This piece closes the rear of a spring can that balances a robot's arm. On the robot nothing touches it; off the robot it alone keeps the springs from expanding.

- Can: steel tube, 203 mm outside and 193 mm inside, to which the cover is welded. Its end is the datum.
- The spring seat is a disc about 192 mm across. Off the robot it rests on the cover, 6 mm inside the tube, with 6.3 kN.
- A screw head in the middle of the seat, 30 mm across, stands 12 mm proud of it toward the cover and must stay free.
- To fit the can, a jack screw M16 x 1.5 on the axis pushes on that head with up to 12 kN. Its hole is plugged afterwards.
- A grease nipple M10 x 1 must feed the space inside.
- 200 a year; outdoor-grade finish is not needed.

The seat must rest on a ring while its screw head stays free, so the cover is a thick disc with a hollow. A spigot of 192.4 mm reaches 6 mm into the tube, centres the cover for welding and gives the seat its ring to rest on. The hollow is 130 mm across and 15 mm deep, which leaves 3 mm behind the screw head.

Behind the hollow 14 mm of metal remain for the jack's thread. The 12 kN enter at the edge of the threaded hole, where a plate of this span sees roughly 125 MPa if its rim is held stiff and 190 MPa if the rim can tilt. S355 of this thickness yields at 345 MPa, so it bears either. A raised boss 3 mm high gives that thickness without making the whole disc heavier.

The nipple sits 78 mm from the axis, outside the hollow, and its hole runs right through to the inside.

Everything else is round, so the piece is turned from weldable S355, with a radius of 18 mm on the outer edge, and painted after welding.

The part in CadQuery (millimetres):

```python
"""Rear cover. Z runs along the can's axis and out of its rear; the tube's end, the datum, is at Z = 322."""

import cadquery as cq

LEAD_IN = 1
FINE = 1.5  # pitch of lock nuts, plugs and fittings
CAN_OD = 203
CAN_WALL = 5
CAN_REAR = 322
CAN_BORE = CAN_OD - 2 * CAN_WALL
REAR_COVER_T = 20
JACK_WALL = 14
GREASE_NIPPLE_PITCH = 1
GREASE_NIPPLE_D = 10  # thread, major diameter

CAN_END = CAN_REAR + REAR_COVER_T + 3

start = CAN_REAR - 6
shoulder = CAN_REAR + REAR_COVER_T
spigot_r = (CAN_BORE - 0.6) / 2
rim_r = CAN_OD / 2
boss_r = 138 / 2
inner_r = 130 / 2
nose = 18

# The (radius, Z) section, with a lead-in chamfer on every free edge
blank = (
    cq.Workplane("XZ")
    .moveTo(inner_r + LEAD_IN, start)
    .lineTo(spigot_r - LEAD_IN, start)
    .lineTo(spigot_r, start + LEAD_IN)
    .lineTo(spigot_r, CAN_REAR)
    .lineTo(rim_r - LEAD_IN, CAN_REAR)
    .lineTo(rim_r, CAN_REAR + LEAD_IN)
    .lineTo(rim_r, shoulder - nose)
    .tangentArcPoint((rim_r - nose, shoulder), relative=False)
    .lineTo(boss_r, shoulder)
    .lineTo(boss_r, CAN_END - LEAD_IN / 2)
    .lineTo(boss_r - LEAD_IN / 2, CAN_END)
    .lineTo(0, CAN_END)
    .lineTo(0, CAN_END - JACK_WALL)
    .lineTo(inner_r, CAN_END - JACK_WALL)
    .lineTo(inner_r, start + LEAD_IN)
    .close()
    .revolve(360, (0, 0, 0), (0, 1, 0))
)

result = (
    blank
    # The thread for a nipple, and the hole that leads on from it
    .copyWorkplane(cq.Workplane("XY", origin=(0, 0, shoulder)))
    .pushPoints([(0, 78)])
    .cboreHole(GREASE_NIPPLE_D - GREASE_NIPPLE_PITCH, GREASE_NIPPLE_D, 9, REAR_COVER_T + 7)
    # the plugged thread takes the fitter's jack screw
    .copyWorkplane(cq.Workplane("XY", origin=(0, 0, CAN_END)))
    .pushPoints([(0, 0)])
    .hole(16, JACK_WALL + 2.5 * FINE)
)
```
